- Closes one stator slot of an electric motor and keeps the coil from springing out toward the rotor.
- Slot: its mouth is 2.6 mm wide. Behind the mouth, 49.8 mm from the shaft axis, two steel lips form a flat seat.
- Liner: paper legs line both sides of the slot. Between them the room is 3.90 mm wide at the lips and widens outward by 5° a side.
- Coil: 28 turns of three 0.8 mm enamelled wires lie directly behind. Take no more than 1.5 mm of the slot's depth.
- Length: the core is 148 mm long and the liner stands out 3 mm at each end.
- Assembly: slid in from one end over the finished coil, then varnished with it.
- Insulation is class F, 155 °C. The part sits in the motor's alternating field.
- 36 to a motor, 1,080,000 a year.

This piece must insulate, stay stiff at 155 °C and survive being pushed 154 mm along a tight slot. Pultruded glass-fibre strip does all three: its fibres run lengthwise, in the direction of the push. It also carries no eddy currents, and it doesn't bridge the slot mouth magnetically as a steel strip would.

The section is constant, so the strip is drawn with its bevels and only cut to length. A year's supply is 1,080,000 x 0.154 m = 166 km, with no mould to fill piece by piece.

It is 3.90 mm wide at the lips and 4.11 mm at the coil, so the bevels close on both legs of the liner. On each side it overlaps the lip by (3.90 - 2.6) / 2 = 0.65 mm, which stops it from falling through the mouth. At 1.2 mm thick it takes about 4.8 mm² from the coil's room. The length matches the liner, so the wires are also covered where they leave the steel.

CAD program (FreeCAD, mm):

```python
"""Slot wedge."""

from math import cos, pi, tan

import FreeCAD as App
import Part
from FreeCAD import Vector

CORE_L = 148
STATOR_SLOTS = 36
STATOR_TOOTH = 4.3
SLOT_START = 49.8
LINER_T = 0.25
LINER_L = CORE_L + 6
WEDGE_T = 1.2


def slot_flank(at, count=STATOR_SLOTS, tooth=STATOR_TOOTH):
    """Half the width of a slot between parallel teeth."""
    return at * tan(pi / count) - tooth / 2 / cos(pi / count)


def both_flanks(half):
    return [(u, -v) for u, v in half] + half[::-1]


def wedge_section():
    return both_flanks([(u, slot_flank(u, tooth=STATOR_TOOTH + 2 * LINER_T)) for u in (SLOT_START, SLOT_START + WEDGE_T)])


points = [Vector(-LINER_L / 2, u, v) for u, v in wedge_section()]
section = Part.Face(Part.makePolygon(points + points[:1]))

result = section.extrude(Vector(LINER_L, 0, 0))
Part.show(result)
```
